- Covers the ribbed outer side of a wheelchair's left frame beam, along its sloping upper limb, where clothes and hands brush past.
- Datum: a point on the beam's flat outer face, x forward along the limb, y up across it, z outward.
- The limb to be covered runs from about x = 0 to 310.
- Two standoffs on the beam, at (98, 5) and (222, 8), are 13 mm across and end at z = 11. Each has a 4 mm through hole with a seat for a screw head 3 mm below its end, reached only from the beam's inner side.
- With the chair folded, a tyre's side stands at z = 31.5 over both ends of the limb. The edge of the rear leg then lies along the limb's lower side at about y = -21, from x = 110 to 185 and z = 12 to 24.
- Carries no load but knocks. Sees rain, mud and sun.
- 3,000 a year.

The cover has to look closed from outside, yet its fixings can only be reached from behind. So it is a shallow shell with two blind posts inside, and no screw shows.

I mould it in ASA, which takes knocks at a wall of 2.2 mm and stands the sun. ABS is about as tough and would suit the same wall and mould, but sun makes it brittle in time, and then a knock can crack it. The shell is 320 mm long and domed at both ends, so that nothing catches on it. It stands 27 mm high at the rear and 31 mm at its highest, which leaves at least 0.5 mm under the folded tyre. That is little, so the fit needs checking on the first chairs.

The posts meet the standoffs at z = 11. Each is 7.35 mm across, with a 2.8 mm cored hole 14 mm deep. A 3.5 × 16 thread-forming screw passes the 3 mm seat and still has 13 mm in the post. All walls lean for draft towards the open side, so the mould needs no slides. The gate sits under the rim, out of sight.

CAD program (CadQuery, mm):

```python
"""Beam cover left, moulded in ASA. It is mirrored from the right one: x and y are as on the beam, but outward is -z, so it stands from z = 0 to -31."""

import math
import cadquery as cq

COLLAR = 1  # flange of a plain bush
SKIN = 2.2  # moulded covers
BEAM_W = (210, 226)
LEG_W = (238, 250)
# x, y0, y1, high
BEAM_COVER = [(-6, -24, 22, 27), (30, -25, 24, 28), (100, -17, 26, 28), (190, -12, 32, 28), (240, -20, 42, 29), (280, -30, 46, 31), (314, -32, 42, 30)]
BEAM_COVER_ENDS = dict(start=20, end=22)
BEAM_POSTS = [(98, 5), (222, 8)]
BEAM_TOWER = LEG_W[0] - COLLAR


def boss(at, d, tip, root, draft=2.5):
    """A round boss, d across at its tip; with a negative draft, a core pin from its mouth."""
    height = root - tip
    return cq.Solid.makeCone(d / 2, d / 2 + height * math.tan(math.radians(draft)), height, cq.Vector(*at, tip), cq.Vector(0, 0, 1))


def section(x, y0, y1, z1, mid, slope, power=4):
    """The outline across X at x: y0 to y1 wide at height mid, and up to z1 high. power: 2 an ellipse, 4 nearly square. It leans in from mid by slope, the draft."""
    y, half, high = (y0 + y1) / 2, (y1 - y0) / 2, z1 - mid
    lean = min(slope * high, 0.6 * half)
    turns = [k * math.pi / 400 for k in range(401)]
    rise = [abs(math.sin(t)) ** (2 / power) if 0 < k < 400 else 0 for k, t in enumerate(turns)]
    fine = [cq.Vector(x, y + (half - lean * r) * math.copysign(abs(math.cos(t)) ** (2 / power), math.cos(t)), mid + high * r) for t, r in zip(turns, rise)]
    run = [0]
    for a, b in zip(fine, fine[1:]):
        run.append(run[-1] + (b - a).Length)
    points = [fine[0]]
    for k in range(1, 12):
        s = run[-1] * k / 12
        i = sum(r <= s for r in run) - 1
        points.append(fine[i] + (fine[i + 1] - fine[i]) * ((s - run[i]) / (run[i + 1] - run[i])))
    points.append(fine[-1])
    ways = [cq.Vector(0, -lean, way * high).normalized() * (run[-1] / 12) for way in (1, -1)]
    arch = cq.Edge.makeSpline(points, tangents=ways, parameters=list(range(13)), scale=False)
    base = cq.Edge.makeLine(cq.Vector(x, y0, mid), cq.Vector(x, y1, mid))
    return cq.Wire.assembleEdges([arch, base])


def rounded(s, depth):
    """Rows that close the end s over depth with a dome."""
    x, y0, y1, high = s
    y, out = (y0 + y1) / 2, []
    for f in (0.12, 0.2, 0.3, 0.4, 0.5, 0.6, 0.7, 0.8, 0.87, 0.93, 0.97, 0.99, 1):
        out.append((x + depth * (1 - math.sqrt(1 - f * f)), y + (y0 - y) * f, y + (y1 - y) * f, high * f))
    return out


def even(rows):
    """Rows at even steps, on curves that pass through the given ones and never overshoot them: a loft through uneven sections bulges."""
    steps = [math.hypot(b[0] - a[0], max(abs(v - u) for u, v in zip(a[1:], b[1:]))) for a, b in zip(rows, rows[1:])]
    rates = [[(v - u) / h for u, v in zip(a, b)] for a, b, h in zip(rows, rows[1:], steps)]
    slopes = [rates[0], *([2 * p * q / (p + q) if p * q > 0 else 0 for p, q in zip(a, b)] for a, b in zip(rates, rates[1:])), rates[-1]]
    out, count = [], min(max(round(sum(steps) / 15), 20), 40)
    for i in range(count):
        s, k = i * sum(steps) / (count - 1), 0
        while k < len(steps) - 1 and s > steps[k]:
            s, k = s - steps[k], k + 1
        t, h = s / steps[k], steps[k]
        out.append([(1 + 2 * t) * (1 - t) ** 2 * a + t * (1 - t) ** 2 * h * p + t * t * (3 - 2 * t) * b + t * t * (t - 1) * h * q for a, b, p, q in zip(rows[k], rows[k + 1], slopes[k], slopes[k + 1])])
    return out


def laid(rows, wall, start, end):
    if wall:
        inner = []
        for k, r in enumerate(rows):
            a, b = rows[max(k - 1, 0)], rows[min(k + 1, len(rows) - 1)]
            y0, y1, high = (wall * math.hypot(1, (b[i] - a[i]) / (b[0] - a[0])) for i in (1, 2, 3))
            inner.append((r[0], r[1] + y0, r[2] - y1, r[3] - high))
        rows = inner
    for way, depth in ((1, start), (-1, end)):
        first, *rest = rows[::way]
        first = (first[0] + way * wall, *first[1:])
        rows = (rounded(first, way * max(depth - wall, 1)) + rest)[::way]
    return even(rows)


def body(rows, start, end, wall=0.0, draft=1.5):
    """A smooth half solid along X through rows (x, y0, y1, high), with a dome of depth start and end inside the first and last x.
    With wall: the room inside, which reaches 1 below z = 0, so that a half shell is the one less the other."""
    rows = laid(rows, wall, start, end)
    mid = -1 if wall else 0
    near = [(rows[max(k - 1, 0)], rows[min(k + 1, len(rows) - 1)]) for k in range(len(rows))]
    steep = [min(math.hypot(1, max(abs(b[1] - a[1]), abs(b[2] - a[2])) / (b[0] - a[0])), 4) for a, b in near]
    return cq.Solid.makeLoft([section(*r, mid, math.tan(math.radians(draft)) * s) for r, s in zip(rows, steep)])


def post(at, tip, root, d=3.5, deep=11):
    """A moulded boss for a thread-forming screw, and its cored hole."""
    return boss(at, 2.1 * d, tip, root, 0.7), boss(at, 0.8 * d, tip, tip + deep, -0.5)


def make_beam_cover_right():
    posts = [post(p, BEAM_TOWER - BEAM_W[1], 27, deep=14) for p in BEAM_POSTS]
    cover = cq.Workplane(obj=body(BEAM_COVER, **BEAM_COVER_ENDS))
    cover = cover.cut(cq.Workplane(obj=body(BEAM_COVER, wall=SKIN, **BEAM_COVER_ENDS)))
    for solid, _ in posts:
        cover = cover.union(cq.Workplane(obj=solid))
    for _, hole in posts:
        cover = cover.cut(cq.Workplane(obj=hole))
    return cover


right = make_beam_cover_right()

result = right.mirror("XY")
```
